Design the driving layer of a two-layer crank for a toy. The outer layer lifts the toy's arms. This one takes the motor's torque and presses the home switch once a turn.
- Motor shaft: 5.4 across, 3.7 over two flats that run parallel to the crank's direction. It ends 4.9 outside the toy's wall, and this layer ends flush with it.
- Outer layer: 2.5 thick, screwed to the shaft's end; lies flat against this one, joined by a 2.3 × 7 tapping screw 9.5 from the axis, driven from outside.
- Toy's wall: a screw head, 5 across and 1.4 high, stands on it 14.8 from the axis.
- Switch lever: at home it is touched about 14.5 from the axis. The motor coasts about 25° after the switch acts, so the lever should stay fully pressed for some of that.
- Torque: 40 N mm at stall.
- Speed: 90 rpm, indoors, dry.
- Quantity: 50,000 a year.

At 40 N mm, wood is strong enough, so this is laser-cut from 2.5 mm plywood. In the 4.9 mm outside the wall, that leaves 2.4 mm between plate and wall, and 1 mm where the nose passes over the wall's screw head. The joining screw goes through both layers and stands out 7 - 5 = 2 mm, so its end clears the wall by only 0.4 mm.

The bore copies the shaft with 0.1 mm of play: 5.5 mm across, 3.8 mm over the flats. It sits in a 9 mm hub. A 6 mm waist with 3 mm blends leads to the nose.

The nose is a slot shape bent round the axis: radius 4 mm on a 10.5 mm path, over 12°. Its tip thus stays at 14.5 mm for 12° of turn, where a plain round nose would begin to release the lever at once. Stalled on its tip, the plate sees 40 / 14.5 = 2.8 N. About 10 mm inward, at the waist, that is 28 N mm on 15 mm³, or 2 MPa.

The joining screw cuts its own thread in a 1.8 mm hole at 9.5 mm.

The part in CadQuery (millimetres):

```python
"""Inner shaft plate."""

import math
import cadquery as cq

T = 2.5  # basswood plywood, as sold for model kits
PILOT = 1.8  # slits and holes that a screw cuts into
AXLE_D = 5.4
AXLE_FLAT = 3.7
AXLE_FIT = 0.1
CRANK = 9.5  # to the screw that joins the plates
CRANK_HUB = 9
CRANK_WAIST = 6  # as on the outer layer, whose nose needs the room to get under the arms before it lifts them
CRANK_BLEND = 3
NOSE_PATH = 10.5  # the nose is a slot bent round the shaft: its tip dwells on the switch's lever
NOSE_R = 4
NOSE_DWELL = 12  # degrees


def crank_blank():
    """What both shaft plates share; the nose points down."""
    s = math.sin(math.radians(NOSE_DWELL / 2))
    c = math.cos(math.radians(NOSE_DWELL / 2))
    inner, outer = NOSE_PATH - NOSE_R, NOSE_PATH + NOSE_R
    tip_x, tip_y = NOSE_PATH * s + NOSE_R * c, -NOSE_PATH * c + NOSE_R * s
    nose = (
        cq.Workplane("XY")
        .moveTo(-inner * s, -inner * c)
        .threePointArc((0, -inner), (inner * s, -inner * c))
        .threePointArc((tip_x, tip_y), (outer * s, -outer * c))
        .threePointArc((0, -outer), (-outer * s, -outer * c))
        .threePointArc((-tip_x, tip_y), (-inner * s, -inner * c))
        .close()
        .extrude(T)
    )
    hub = cq.Workplane("XY").circle(CRANK_HUB / 2).extrude(T)
    waist = cq.Workplane("XY").center(0, -CRANK / 2).rect(CRANK_WAIST, CRANK).extrude(T)
    return (
        nose.union(waist)
        .union(hub)
        .edges("|Z")
        .filter(lambda e: math.isclose(abs(e.Center().x), CRANK_WAIST / 2, abs_tol=1e-4))
        .fillet(CRANK_BLEND)
    )


# two flats, for the TT motor's shaft
axle = (
    cq.Workplane("XY")
    .circle((AXLE_D + AXLE_FIT) / 2)
    .extrude(T)
    .intersect(cq.Workplane("XY").rect(AXLE_FLAT + AXLE_FIT, 2 * AXLE_D).extrude(T))
)
screw = cq.Workplane("XY").center(0, -CRANK).circle(PILOT / 2).extrude(T)

result = crank_blank().cut(axle).cut(screw)
```
